On a drone's launch stand this arm rises from the left leg and holds up the runner on which the left wing lies. Measured from the point where the two axes cross, the 20 mm wide leg runs up and inward at 30° from upright and the arm up and outward at 16°; two plates 20 mm apart grip both, with M5 bolts in 8 mm sleeves at 28, 50 and 72 mm along the arm, and the flat underside of the 20 mm square aluminium runner crosses the arm's axis at 464 mm, climbing 22° toward the front. The runner reaches 387 mm behind the arm, and someone may lean on its end with 50 N; it stands outdoors, and 2,000 are made a year.

Leaning on the runner's end bends the arm backward with 50 N x 387 mm x cos 22° = 18 N m all the way down. The plates fix the depth, so I use square tube of 20 x 20 x 1.5 mm.

The weakest place is at the bolts, where 8.2 mm sleeve holes cut the front and rear walls. There 397 mm³ remain, with the tube's rounded corners allowed for, and the stress is 45 MPa. The arm's outward lean adds 50 N x 392 mm x sin 16° = 5.4 N m sideways at the top bolt, which on 594 mm³ is 9 MPa more, so 54 MPa at most. At the top it is 30 MPa, but that end is welded to the runner. I choose 6061-T6, which keeps 115 MPa beside the weld.

The tube is 450 mm long on its axis. Its lower end is cut 44° off square, to lie against the leg's side. The upper end is a compound cut, 16° one way and 22.8° the other, so that the front and rear walls meet the flat of the climbing runner without a gap. The side walls stand under the runner's rounded corners, of 2 mm radius, where the gap widens from 0.2 to 2 mm; the welder fills that groove with filler rod. Powder coating follows the welding.

The model, in CadQuery:

```python
"""Left arm. Z runs up its axis from the leg's side, 13.9 mm along the arm from the point where the two axes cross; X points outward and Y to the rear."""

import math
import cadquery as cq

DATUM = (0, 105, 1080)
LAUNCH_ANGLE = 22
PLY = 3
SHOULDER_X = 68
WING_FOIL = (0.11, 0.015, 0.70, 0.011)
WING_ROOT = (SHOULDER_X + PLY, 0, 276)
WING_END = (572, 0, 206)
TUBE = 20
TUBE_WALL = 1.5
TUBE_R = 2
APEX_Z, LEG_ANGLE, ARM_ANGLE = 841, 30, 16
LEG_NODE = 233
GUSSET_ARM_BOLTS = (28, 50, 72)
SPACER_HOLE = 8.2


def sin(angle):
    return math.sin(math.radians(angle))


def cos(angle):
    return math.cos(math.radians(angle))


def tan(angle):
    return math.tan(math.radians(angle))


def foil_heights(foil, f):
    """Upper and lower face at the part f of the chord: a NACA four-digit section with flat rear faces."""
    thick, camber, flat, tail = foil
    if f > flat:
        t = (f - flat) / (1 - flat)
        return [z * (1 - t) + end * t for z, end in zip(foil_heights(foil, flat), (tail / 2, -tail / 2))]
    half = 5 * thick * (0.2969 * math.sqrt(f) - 0.126 * f - 0.3516 * f ** 2 + 0.2843 * f ** 3 - 0.1015 * f ** 4)
    mean = camber * (1 - ((f - 0.4) / (0.4 if f < 0.4 else 0.6)) ** 2)
    return [mean + half, mean - half]


def chord_at(x):
    """Leading and trailing edge at x, without the tip's rounding."""
    t = (x - WING_ROOT[0]) / (WING_END[0] - WING_ROOT[0])
    return [a + (b - a) * t for a, b in zip(WING_ROOT[1:], WING_END[1:])]


def faces_at(x, y):
    front, back = chord_at(x)
    return [z * (back - front) for z in foil_heights(WING_FOIL, (y - front) / (back - front))]


MIDDLE = TUBE / 2  # y of the plane of legs, arms and post


def height_under(level):
    """The height at which the aircraft's plane Z = level crosses the legs' plane."""
    return DATUM[2] + (level - (MIDDLE - DATUM[1]) * sin(LAUNCH_ANGLE)) / cos(LAUNCH_ANGLE)


NODE_Z = APEX_Z - LEG_NODE * cos(LEG_ANGLE)
ARM_START = TUBE / 2 / sin(LEG_ANGLE + ARM_ANGLE)
ARM_Z = NODE_Z + ARM_START * cos(ARM_ANGLE)
RUNNER_TOP = min(faces_at(239, y)[1] for y in range(40, 70)) - 0.02  # the wing lies on its inner edge
ARM_LENGTH = (height_under(RUNNER_TOP - TUBE) - ARM_Z) / cos(ARM_ANGLE)
ARM_BEVEL = math.degrees(math.atan(tan(LAUNCH_ANGLE) / cos(ARM_ANGLE)))

START_PLANE = cq.Plane(origin=(0, 0, 0), normal=(-tan(LEG_ANGLE + ARM_ANGLE - 90), 0, 1))
END_PLANE = cq.Plane(origin=(0, 0, ARM_LENGTH), normal=(-tan(ARM_ANGLE), tan(ARM_BEVEL), 1))


def bar(size, radius):
    """A square bar with rounded edges, longer than the arm at both ends."""
    return (
        cq.Workplane("XY", origin=(0, 0, -TUBE))
        .rect(size, size)
        .extrude(ARM_LENGTH + 2 * TUBE)
        .edges("|Z")
        .fillet(radius)
    )


piece = bar(TUBE, TUBE_R).cut(bar(TUBE - 2 * TUBE_WALL, TUBE_R - TUBE_WALL))
piece = piece.cut(cq.Workplane(START_PLANE).rect(5 * TUBE, 5 * TUBE).extrude(-3 * TUBE))
piece = piece.cut(cq.Workplane(END_PLANE).rect(5 * TUBE, 5 * TUBE).extrude(3 * TUBE))

holes = (
    cq.Workplane("XZ")
    .pushPoints([(0, z - ARM_START) for z in GUSSET_ARM_BOLTS])
    .circle(SPACER_HOLE / 2)
    .extrude(TUBE, both=True)
)

result = piece.cut(holes)
```
